Students should see the wiring of a training robot through the closed door of its cabinet. Design the pane for the widest door.

- The door is a steel pan with an opening 530 wide and 566 high, corners rounded to 16 mm. Datum: the opening's centre.
- The pane goes on the inner face of the door, where no screw heads may show outside.
- Keep it within 290 mm of the centre to each side, because of the latch, and within 320 mm above and below, because of the pan's folds. There is 15 mm of depth.
- It must bear its own weight and a 50 N push from a hand outside.
- Clear, and less dangerous than window glass if it breaks.
- Dry classroom, 100 a year.

Acrylic is clear, breaks less dangerously than plain glass and can be cut by laser to the finished outline, so the pane needs no tooling.

It measures 554 x 590 mm, which laps the opening by 12 mm all round. That lap takes glazing tape, so the pane has no holes and nothing shows outside. The tape has about 26,900 mm² to hold on. A 50 N push from outside pulls on it with only 0.002 MPa, and the pane weighs just 1.6 kg.

At 4 mm thick, a simple plate estimate gives a bow of about 9 mm under the 50 N push, inside the 15 mm of depth. The real bow will be smaller, since the pane stiffens as it stretches. The corners are rounded to 16 mm. The half width of 277 mm leaves 13 mm to the limit on the latch side.

The model, in CadQuery:

```python
"""Wide window."""

import cadquery as cq

OPENINGS = ((-857, -371, 1), (159, -327, -1), (857, 203, -1))  # hinge edge, latch edge, and the way from the one to the other
DOOR_GAP = 2
WINDOW_H, WINDOW_MARGINS, WINDOW_R, WINDOW_T, WINDOW_LAP = 566, (46, 74), 16, 4, 12


def door_width(k):
    return abs(OPENINGS[k][1] - OPENINGS[k][0]) - 2 * DOOR_GAP


k = 2
w = door_width(k) - sum(WINDOW_MARGINS)

result = (
    cq.Workplane("XY")
    .rect(w + 2 * WINDOW_LAP, WINDOW_H + 2 * WINDOW_LAP)
    .extrude(WINDOW_T)
    .edges("|Z")
    .fillet(WINDOW_R)
)
```
